- Purpose: one of two fore-and-aft walls in a drone's centre section. It joins three cross walls and anchors a front leg of the parachute bridle.
- Datum: y aft and z up, in the aircraft's frame.
- Cross walls: the front one's rear face is at y = 104, and the rear one fills y = 406 to 412. A 4 mm middle wall crosses at y = 332.5 to 336.5 and is slotted up to z = 22.
- Below is a deck at z = -16.9. Above is the back skin, which peaks near z = 58.
- A 27 mm wing tube passes at (350, 3).
- A 4 mm tray has tabs at y = 150 to 175 and 260 to 285, z = -2 to 2.
- The bridle's spool has an 11.9 mm spigot with 5 mm of full bearing length at (118, 14). It pulls 1,200 N downward.
- Battery leads and air cross near z = 30. A wing lead crosses at (318, 8) and radio leads at (386, 6).
- 400 a year.

Everything that meets this wall does so at right angles, so a flat piece with slots is enough: 6 mm birch plywood, laser-cut.

The spool sets the hardest spot. Its spigot presses on the wood with 1,200 / (11.9 × 5) = 20 MPa, and about 25 mm of wood lies under the hole to spread that pull into the deck.

At the middle wall I cut a 4.2 mm slot from the top down to z = 22, so the two walls lap and lock each other upright. One tab enters the front wall and two enter the rear wall, which keeps the longeron from rotating. The tube's hole is 27.2 mm for a glued fit.

Three 26 mm holes pass battery leads and air, with at least 11 mm left below the skin. The other leads get holes of 12 and 22 mm.

CAD program (CadQuery, mm):

```python
"""Longeron, drawn flat: x here is the aircraft's y (aft), y is its z (up), and z is the thickness."""

import math
import cadquery as cq

KINK = 1415
NOSE_Y, SWEEP, NOSE_BLEND = 23, 22.4, 420
WING_ROWS = [  # x, trailing edge, height, depth, length of the lower nose, end of the flat belly
    (0, 670, 60, 24, 62, 420), (160, 654, 58, 24, 56, 420), (320, 602, 52, 24, 46, 416),
    (450, 546, 43, 22, 56, 340), (600, 495, 30, 17, 72, 290), (700, 483, 24, 14.5, 74, 295),
    (800, 492, 20, 13, 72, 317), (900, 514, 18, 12, 70, 345), (1050, 554, 15.5, 11, 66, 390),
    (KINK, 652, 11, 9.5, 56, 515)]
UPPER_SHAPE = (2.6, 1.0, -3.6, 1.0)  # reflexed upper side, a polynomial in the chord fraction
SKIN = 1.0
BOND = 0.1
LINING = SKIN + BOND
THROUGH = (-100, 100)
BELLY = -WING_ROWS[0][3]
FLOOR = BELLY + LINING
FLOOR_T = 6
DECK = FLOOR + FLOOR_T
WEB, HEAVY_WEB, SLOT_PLAY = 4, 6, 0.2
LONGERON_X = 124
JOINER_AT = (350, 3)
SOCKET_D = 27
FRONT_Y, MAIN_Y, REAR_Y = 104, JOINER_AT[0] - SOCKET_D / 2, 406
AFT_FACE = REAR_Y + HEAVY_WEB
TAB_Z, HIGH_TAB_Z, LAP_Z = (-8, 8), (21, 31), 22
TRAY_Z = -2
TRAY_T = 4
TRAY_TABS = [(150, 175), (260, 285)]
ROOT_PLUG_AT = (318, 8)
FRONT_ANCHOR_AT = (118, 14)
SPOOL_PROFILE = [(11, -5.5), (11.9, -5), (11.9, 0), (20, 0), (20, 5.6), (19.2, 6)]  # front anchor


def steps(first, last, count):
    return [first + (last - first) * k / count for k in range(count + 1)]


def fair_curve(rows, column):
    """A cubic spline along the span through one column of the rows, level at its first row."""
    xs, vs = [r[0] for r in rows], [r[column] for r in rows]
    rates = [(b - a) / (q - p) for a, b, p, q in zip(vs, vs[1:], xs, xs[1:])]
    slopes = [0, *rates]
    for _ in range(30):
        for i in range(1, len(rates)):
            a, b = xs[i] - xs[i - 1], xs[i + 1] - xs[i]
            slopes[i] = (3 * (b * rates[i - 1] + a * rates[i]) - b * slopes[i - 1] - a * slopes[i + 1]) / (2 * (a + b))

    def value(x):
        x = max(abs(x), xs[0])
        k = min(sum(row_x <= x for row_x in xs), len(rates)) - 1
        h = xs[k + 1] - xs[k]
        t = (x - xs[k]) / h
        return (1 - t) ** 2 * ((1 + 2 * t) * vs[k] + t * h * slopes[k]) + t * t * ((3 - 2 * t) * vs[k + 1] + (t - 1) * h * slopes[k + 1])

    return value


trailing, crown = (fair_curve(WING_ROWS, column) for column in (1, 2))


def leading(x):
    return NOSE_Y + math.tan(math.radians(SWEEP)) * (math.hypot(x, NOSE_BLEND) - NOSE_BLEND)


def aerofoil(x, t, inset=0):
    """y and z of the upper side at the chord fraction t squared, inset below the surface."""
    if inset:
        y, z = aerofoil(x, t)
        (y0, z0), (y1, z1) = aerofoil(x, 0.999 * t), aerofoil(x, min(1.001 * t, 1))
        rate = inset / math.hypot(y1 - y0, z1 - z0)
        return y + rate * (z1 - z0), z - rate * (y1 - y0)
    u = t * t
    y = leading(x) + u * (trailing(x) - leading(x))
    return y, crown(x) * t * (1 - u) * sum(c * u ** k for k, c in enumerate(UPPER_SHAPE)) + SKIN * u


def height(x, y, inset=0):
    low, high = 0, 1
    for _ in range(20):
        t = (low + high) / 2
        found, z = aerofoil(x, t, inset)
        low, high = (t, high) if found < y else (low, t)
    return z


def web_edge(x, thick, places, inset=LINING):
    """Points of an upright web's edge that keep both of its faces under the skin."""
    return [(y, min(height(x, y, inset), height(x + thick, y, inset))) for y in places]


def patch(xs, ys, grow=0):
    return (
        cq.Workplane("XY")
        .center(sum(xs) / 2, sum(ys) / 2)
        .rect(xs[1] - xs[0] + 2 * grow, ys[1] - ys[0] + 2 * grow)
        .extrude(HEAVY_WEB)
    )


top = web_edge(LONGERON_X, HEAVY_WEB, steps(FRONT_Y, REAR_Y, 16))

wall = (
    cq.Workplane("XY")
    .spline(top, parameters=list(range(len(top))))
    .lineTo(REAR_Y, DECK)
    .lineTo(FRONT_Y, DECK)
    .close()
    .extrude(HEAVY_WEB)
    .union(patch((FRONT_Y - WEB, AFT_FACE), TAB_Z))
    .union(patch((MAIN_Y, AFT_FACE), HIGH_TAB_Z))
    .cut(patch((MAIN_Y - WEB, MAIN_Y), (LAP_Z, THROUGH[1]), grow=SLOT_PLAY / 2))
)
for tab in TRAY_TABS:
    wall = wall.cut(patch(tab, (TRAY_Z, TRAY_Z + TRAY_T), grow=0.15))

result = (
    wall.faces(">Z").workplane(origin=(0, 0, 0))
    .pushPoints([JOINER_AT]).hole(SOCKET_D + SLOT_PLAY)
    .pushPoints([(155, 30), (205, 30), (255, 29)]).hole(26)  # battery lead, air
    .pushPoints([FRONT_ANCHOR_AT]).hole(SPOOL_PROFILE[1][0] + SLOT_PLAY)
    .pushPoints([ROOT_PLUG_AT]).hole(12)
    .pushPoints([(386, 6)]).hole(22)  # radio leads
)
```
